- Sits on the rear wall of a rocking pickup arm's yoke and holds three things over the arm's tail.
- Datum: the arm's pivot; x toward the tip, z up.
- Wall: top at z = 30, from x = -60 to -55, 28 wide, with M2 threads at (-57.5, ±11.5).
- To hold upright on the centre line: a proximity sensor, M4 x 0.5, at x = -50; a 6 mm tube, bonded, at x = -75; an M3 adjusting screw at x = -105 that limits the tail's rise. Sensor and screw each have a lock nut on top.
- Below: a cam rising to z = 28.8 at the sensor, and a motor up to z = 26.8 as far back as x = -90.
- Load: 20 N upward on the tube when a plug is pulled off.
- It swings with the arm, so it should be light. 40 a year.

All three items stand in one line at one height, so a flat plate serves. It is laser-cut from 3 mm aluminium 6061, drilled and tapped in a jig, and left bare.

Three millimetres gives six turns of thread to both the M3 screw and the M4 x 0.5 sensor, and their nuts lock them. Pulling the plug bends the plate most at its two screw holes: 20 N x 17.5 mm on the 25 mm of width left there is 350 / 38 = 9 MPa.

The main part is 30 mm wide and runs back to x = -112, 7 mm past the adjusting screw, with its rear corners cut off. Forward of the wall only a 12 mm tongue goes on, to x = -44, which is all that the sensor needs. Its underside clears the cam by 1.2 mm. The tube has a 6.1 mm hole, which leaves room for the adhesive.

CAD program (CadQuery, mm):

```python
"""Stop plate. x and y are taken from the arm's pivot; z = 0 is the plate's underside, which lies on the wall 30 above the pivot."""

import cadquery as cq


def grid(us, vs):
    return [(u, v) for u in us for v in vs]


def both(half, middle=0):
    return (middle - half, middle + half)


CLEAR = {2: 2.4, 2.5: 2.9, 3: 3.4, 4: 4.5, 5: 5.5, 6: 6.6}
YOKE_X = (-60, 17)
YOKE_HALF = 14
YOKE_WALL = 5
FOLLOWER_X = -50
DROP_STOP_X = -105
STALK_X = -75
STOP_PLATE_SCREWS = grid([YOKE_X[0] + YOKE_WALL / 2], both(11.5))


def block(xs, ys, zs):
    """A rectangle extruded from one height to the other."""
    return (
        cq.Workplane("XY", origin=(xs[0], ys[0], zs[0]))
        .box(xs[1] - xs[0], ys[1] - ys[0], zs[1] - zs[0], centered=False)
    )


plate = (
    block((DROP_STOP_X - 7, YOKE_X[0] + YOKE_WALL + 1), both(YOKE_HALF + 1), (0, 3))
    .edges("|Z and <X")
    .chamfer(9)
)
tongue = block((YOKE_X[0], FOLLOWER_X + 6), both(6), (0, 3)).edges("|Z").fillet(2)

result = (
    plate.union(tongue)
    .faces(">Z")
    .workplane(origin=(0, 0, 3))
    .pushPoints(STOP_PLATE_SCREWS)
    .hole(CLEAR[2])
    .pushPoints([(DROP_STOP_X, 0)])
    .hole(3)
    .pushPoints([(FOLLOWER_X, 0)])
    .hole(4)
    .pushPoints([(STALK_X, 0)])
    .hole(6.1)
)
```
